- Holds the root of a pendant's tube inside a hollow arm. Each arm has two, which makes 12 a year.
- Inside, the arm is 102 mm wide and 114 mm high. Its two upper corners are bends of 4 mm inside radius. Walls are 4 mm mild steel.
- The tube is 88.9 mm outside, also mild steel. Its axis is midway across the arm and 58 mm above the inner floor.
- The tube reaches 300 mm into the arm. One part stands at the tube's inner end, the other at the arm's mouth, with 290 mm between their middles.
- Load at the mouth: a 45 kg pendant 1.46 m out and a 25 kg tube centred 0.93 m out.
- The arm is swung by hand, indoors, over a machine that throws coolant.

The tube's bending moment has to pass into the arm's thin walls. Two plates set apart turn it into a pair of opposite forces:

- moment: 45 × 9.81 × 1.46 + 25 × 9.81 × 0.93 = 870 N·m
- inner plate: 870 / 0.29 m = 3.0 kN upward
- outer plate: the same downward, plus 0.7 kN of weight, so 3.7 kN

Each plate is laser-cut from 10 mm S235, which welds to both arm and tube. It measures 101 × 113 mm, and its upper two corners are rounded by 4 mm, so that they lie in the bends. The lower two are square, as the arm is there; rounded, they would leave openings 2.4 mm wide, which would let coolant in at the mouth. The 90.5 mm hole sits 1 mm above the plate's middle, where the tube's axis runs.

The plate has play at the tube and in the arm. A tube may be 1% over size, which is 89.8 mm, and then it won't enter a hole of 88.9 mm; nor will a plate of 102 × 114 mm enter an arm that is folded a few tenths narrow. So the hole is 1.6 mm wider than the tube's 88.9 mm, and each outer edge stands 0.5 mm clear of the arm. The welds bridge the gaps; at the mouth they must run all round arm and tube, to keep coolant out.

Beside the hole only 5.25 mm of width remains. Even if the outer plate hung from its top edge alone, the two sides would then carry 3,700 / (2 × 5.25 × 10) = 35 MPa. One shape serves both places.

The model, in CadQuery:

```python
"""Arm bulkhead.

x runs along the arm to its mouth, from the plate's inner face; y = 0 is the arm's middle.
z is the height over the workshop floor: the arm's inner floor lies at 3282.
"""

import cadquery as cq

HUB_W = 160
HUB_Z = (2770, 3400)
ARM_W = 110
ARM_T = 4
ARM_SOLE = [(HUB_W / 2, 3070), (900, 3278), (1840, 3278)]
TUBE_HOLE = 90.5  # the tube is 88.9, and may be 89.8
TUBE_Z = 3340
EDGE_PLAY = 0.5  # at each edge, for an arm that is folded narrow

bottom = ARM_SOLE[-1][1] + ARM_T + EDGE_PLAY
top = HUB_Z[1] - ARM_T - EDGE_PLAY

bulkhead = (
    cq.Workplane("XY", origin=(0, 0, bottom))
    .box(10, ARM_W - 2 * (ARM_T + EDGE_PLAY), top - bottom, centered=(False, True, False))
    .edges("|X and >Z")  # the arm's lower corners are square
    .fillet(ARM_T)
)
bore = cq.Workplane("YZ", origin=(0, 0, TUBE_Z)).circle(TUBE_HOLE / 2).extrude(10)

result = bulkhead.cut(bore)
```
